- Half of a toothed pulley, split at the belt's middle plane, for the tracks of a window robot.
- Six in each robot, 120,000 a year. Four pair up with each other as idlers. Two pair with a geared half, which will copy the joint designed here.
- Belt: T5, 230 mm long, 15 mm wide, on two equal pulleys 60 mm apart. It must not wander off sideways.
- The belt is a closed loop, and the pulley goes into it from both sides.
- Axle: a fixed 3 mm steel pin. Supports stand 9 mm from the middle plane.
- The track's outer face, which touches the glass, is 20 mm from the axle.
- Load: 41 N of belt tension on each axle, plus up to 0.8 N m for a driven pair, shared by its halves. 48 rpm, no lubrication after assembly.

The belt sets the teeth: (230 - 2 x 60) / 5 = 22. A flange on each side keeps the belt in line, and splitting the pulley lets both flanges be moulded on without slides. The flange has 18.5 mm radius, 1.5 mm clear of the glass, and leaves the belt 0.2 mm a side.

Acetal slides on a steel pin without oil, so the 3.12 mm bore is the bearing. The hub reaches to 8.85 mm, 0.15 mm short of the support.

The joint is two pegs and two holes at 10 mm radius. The pegs stand opposite each other, 11 teeth apart, so the teeth line up either way round and any half fits any other. Each peg is 2.5 mm thick in a hole 0.08 mm smaller. The mating half brings two more, so at peak each carries 0.4 N m / 4 / 10 mm = 10 N, or 2 MPa in shear.

Inside, the half is hollow, with a 1.8 mm web and about 2 mm of rim under the teeth. Six ribs hold the rim round.

The part in build123d (millimetres):

```python
"""Pulley half."""

import functools
import math
from build123d import *

RIB = 1.6
DRAFT = 1
FINE_DRAFT = 0.6
JOINT_PLAY = 0.2
BELT_W = 15
BELT_PITCH = 5
PULLEY_TEETH = 22
PULLEY_GROOVE, PULLEY_FLANGE, PULLEY_WEB, PULLEY_HUB = (3.3, 2.2, 1.5), (18.5, 0.8), 1.8, 5.8
PULLEY_PEGS, PULLEY_PEG_R, PULLEY_PEG_D, PEG_GRIP = 2, 10, 2.5, 0.08  # the halves' teeth line up either way round
PITCH_R = BELT_PITCH * PULLEY_TEETH / math.tau
PULLEY_R = PITCH_R - 0.42
FORK_Z = 9
MODULE = 0.7
RING_TEETH = 36
PINION_SHIFT = 0.3
PIN_RUN = 3.12
HUB_PLAY = 0.15


def tan(angle):
    return math.tan(math.radians(angle))


def cos(angle):
    return math.cos(math.radians(angle))


def polar(r, angle, centre=(0, 0)):
    return centre[0] + r * cos(angle), centre[1] + r * cos(angle - 90)


def drafted(sketch, root, tip, angle=DRAFT):
    """The sketch, lying at height root, drawn out to height tip; it narrows by the draft on the way."""
    way = math.copysign(1, tip - root)
    solids = []
    for face in sketch.faces():
        solid = Solid.extrude(Pos(0, 0, root) * face, (0, 0, tip - root))
        sides = [f for f in solid.faces() if f.bounding_box().size.Z > abs(tip - root) / 2]
        solids.append(solid.draft(sides, Plane((0, 0, root), z_dir=(0, 0, way)), angle) if angle else solid)
    return solids[0] if len(solids) == 1 else Compound(solids)


def peg(d, root, tip, angle=FINE_DRAFT, at=(0, 0)):
    """A round boss or core pin, d across at its tip and wider toward its root."""
    plane = Plane((*at, root), z_dir=(0, 0, math.copysign(1, tip - root)))
    length = abs(tip - root)
    return Solid.make_cone(d / 2 + length * tan(angle), d / 2, length, plane) if angle else Solid.make_cylinder(d / 2, length, plane)


def outline(points):
    return Face(Wire.make_polygon([(*p, 0) for p in points]))


def rib(a, b, root, tip, t=RIB):
    """An upright rib from a to b."""
    run = Vector(*b) - Vector(*a)
    side = Vector(-run.Y, run.X).normalized() * t / 2
    corners = [Vector(*a) - side, Vector(*b) - side, Vector(*b) + side, Vector(*a) + side]
    return drafted(outline([(p.X, p.Y) for p in corners]), root, tip, FINE_DRAFT)


def level_edges(builder, z):
    return [e for e in builder.edges() if abs(e.bounding_box().min.Z - z) < 1e-4 and abs(e.bounding_box().max.Z - z) < 1e-4]


def lead_in(d, mouth, way):
    return peg(d, mouth, mouth + 0.3 * way, 45)


PULLEY_W = BELT_W / 2 + JOINT_PLAY  # of each half, between web and flange
FLANGE_Z = PULLEY_W + PULLEY_FLANGE[1]
RIM_R = MODULE * (RING_TEETH / 2 + 1.25 + PINION_SHIFT)


def half_wheel(hollow, hub_top):
    """Toothed rim, flange, web and hub. Two halves are pegged web to web, so the belt has a flange on each side."""
    wide, narrow, deep = PULLEY_GROOVE
    with BuildSketch() as teeth:
        Circle(PULLEY_R)
        with PolarLocations(PULLEY_R, PULLEY_TEETH, 90):
            Polygon((-deep, -narrow / 2), (0.01, -wide / 2), (0.01, wide / 2), (-deep, narrow / 2), align=None, mode=Mode.SUBTRACT)
    with BuildPart() as wheel:
        add([drafted(teeth.sketch, 0, PULLEY_W, 0), peg(2 * PULLEY_FLANGE[0], PULLEY_W, FLANGE_Z, 0)])
        add(hollow, mode=Mode.SUBTRACT)
        add(peg(PULLEY_HUB, PULLEY_WEB, hub_top))
        add([peg(PIN_RUN, 0, hub_top, 0), lead_in(PIN_RUN, 0, 1), lead_in(PIN_RUN, hub_top, -1)], mode=Mode.SUBTRACT)
        with PolarLocations(PULLEY_PEG_R, PULLEY_PEGS, 30):
            add(peg(PULLEY_PEG_D, 0, 0.1 - PULLEY_WEB, 0))
        chamfer(level_edges(wheel, 0.1 - PULLEY_WEB), 0.3)
        with PolarLocations(PULLEY_PEG_R, PULLEY_PEGS, -30):
            add(peg(PULLEY_PEG_D - PEG_GRIP, 0, PULLEY_WEB, 0), mode=Mode.SUBTRACT)
    return wheel.part


@functools.cache
def make_pulley_half():
    """The outboard half of the drive pulley, and both halves of the idler."""
    with BuildPart() as half:
        add(half_wheel(peg(2 * RIM_R - 0.4, FLANGE_Z, PULLEY_WEB, DRAFT), FORK_Z - HUB_PLAY))
        for k in range(6):
            add(rib(polar(2.5, 60 * k), polar(RIM_R + 0.3, 60 * k), PULLEY_WEB, PULLEY_W - 1.5, 1.2))
    return half.part


result = make_pulley_half()
```
